- Guides the brush that takes 200 A of welding current off a turning faceplate, and anchors its spring seat. The brush has its own leads.
- Distances run back from the faceplate, heights up from the insulating plate underneath.
- Brush: 32 mm wide, 25 high, 50 long, axis 25.5 up. It slides freely and wears by 21 mm.
- Spring: 20 N at first, 0.87 N/mm. The seat is moved up by hand before the force drops below 17 N.
- Seat: 1.5 mm sheet, lower edge 9 mm up, rear face first at 98.5 mm. Claws 15 mm in front of it, 9.6 mm apart and 3.3 to 7.25 mm up, must hold it down.
- Insulating plate: 72 mm wide, from 13 to 109 mm. Higher up, 5 mm is the limit.
- Earthed 12 mm washers at 77 mm, 19 mm to each side: stay 2 mm clear.
- Live metal may pass down only through an 18 mm wide opening, 36 to 67 mm back.
- Spatter, grinding dust; 600 a year.

Brush and spring seat must stay in line, so guide and rail are one investment casting in brass CC754S, nickel plated. The wax die parts on the middle plane: the undercut rail and its cross notches draw sideways, and a slide forms the guide.

- **Guide.** The 32.6 x 25.6 mm opening leaves the brush 0.3 mm a side. It is 33 mm long and ends 9 mm from the faceplate, so a brush worn to 29 mm still has 20 mm inside.
- **Rail.** The spring pushes 16.5 mm above the notch floor and tips the seat back. Its claws then catch under the 14 mm head, beside an 8 mm neck.
- **Notches.** Eleven, 3.5 mm apart: 3.5 x 0.87 = 3 N, so the force stays between 20 and 17 N. Each is 1.8 mm wide for the 1.5 mm sheet.
- **Foot.** At 21 mm wide it clears the earthed washers by 19 - 6 - 10.5 = 2.5 mm.
- **Fixing.** Two blind M4 threads from below, 45 and 58 mm back, lie over the opening.

The part in build123d (millimetres):

```python
"""Brush holder. x runs toward the faceplate, whose back lies at x = 100; z = 0 is the top of the insulating plate."""

from build123d import *

HOLDER_SCREWS = [(42, 0), (55, 0)]
HOLDER_M = 4
HOLDER_TAP = 7.5
HOLDER_DRILL = 9
BRUSH_W = 32
BRUSH_H = 25
BRUSH_Z = 25.5
BRUSH_PLAY = 0.3
GUIDE_X, GUIDE_L, GUIDE_WALL, PEDESTAL = 58, 33, 2.5, (26, 24)
RAIL_X, RAIL_W, RAIL_H, RAIL_NECK, RAIL_CHIN, FOOT_W, FOOT_H = -2, 14, 11.5, 8, 7.5, 21, 3
NOTCH_X, NOTCH_PITCH, NOTCHES, NOTCH = 1.5, 3.5, 11, (1.8, 2.5)  # moved up a notch as the brush wears, the seat keeps 17 to 20 N on it
PITCH = {3: 0.5, 4: 0.7, 5: 0.8, 6: 1, 8: 1.25, 10: 1.5}
TAP_DEPTH, DRILL_DEPTH = 12, 15  # defaults of tapped(); the M4 holes here have depths of their own
NOTCH_Z = RAIL_H - NOTCH[1]


def turned(*profile):
    with BuildPart() as body:
        with BuildSketch(Plane.XZ):
            Polygon(*profile, align=None)
        revolve(axis=Axis.Z)
    return body.part


def tapped(m, depth=TAP_DEPTH, drilled=DRILL_DEPTH):
    """The room of a blind tapped hole, down from z = 0."""
    core = (m - PITCH[m]) / 2
    return turned((0, 0), (m / 2, 0), (m / 2, -depth), (core, -depth), (core, -drilled), (0, -drilled - 0.6 * core))


def holder_casting():
    start = (Align.MIN, Align.CENTER, Align.MIN)
    with BuildPart() as holder:
        with BuildSketch(Plane.YZ.offset(GUIDE_X)):
            with Locations((0, BRUSH_Z)):
                RectangleRounded(BRUSH_W + 2 * GUIDE_WALL, BRUSH_H + 2 * GUIDE_WALL, 1.5)
                RectangleRounded(BRUSH_W + 2 * BRUSH_PLAY, BRUSH_H + 2 * BRUSH_PLAY, 0.8, mode=Mode.SUBTRACT)
        extrude(amount=GUIDE_L)
        with Locations((GUIDE_X, 0)):
            Box(*PEDESTAL, RAIL_H, align=start)
        with Locations((RAIL_X, 0)):
            Box(GUIDE_X - RAIL_X, FOOT_W, FOOT_H, align=start)
            Box(GUIDE_X - RAIL_X, RAIL_NECK, RAIL_H, align=start)
        with Locations((RAIL_X, 0, RAIL_CHIN)):
            Box(GUIDE_X - RAIL_X, RAIL_W, RAIL_H - RAIL_CHIN, align=start)
        fillet([e for e in holder.edges().filter_by(Axis.X) + holder.edges().filter_by(Axis.Y) if e.is_interior and e.length > 20], 0.8)
        with Locations([(NOTCH_X + k * NOTCH_PITCH, 0, NOTCH_Z) for k in range(NOTCHES)]):
            Box(NOTCH[0], RAIL_W, NOTCH[1], align=start, mode=Mode.SUBTRACT)
    return holder.part


with BuildPart() as holder:
    add(holder_casting())
    with Locations([Pos(p) * Rot(180, 0, 0) for p in HOLDER_SCREWS]):
        add(tapped(HOLDER_M, HOLDER_TAP, HOLDER_DRILL), mode=Mode.SUBTRACT)

result = holder.part
```
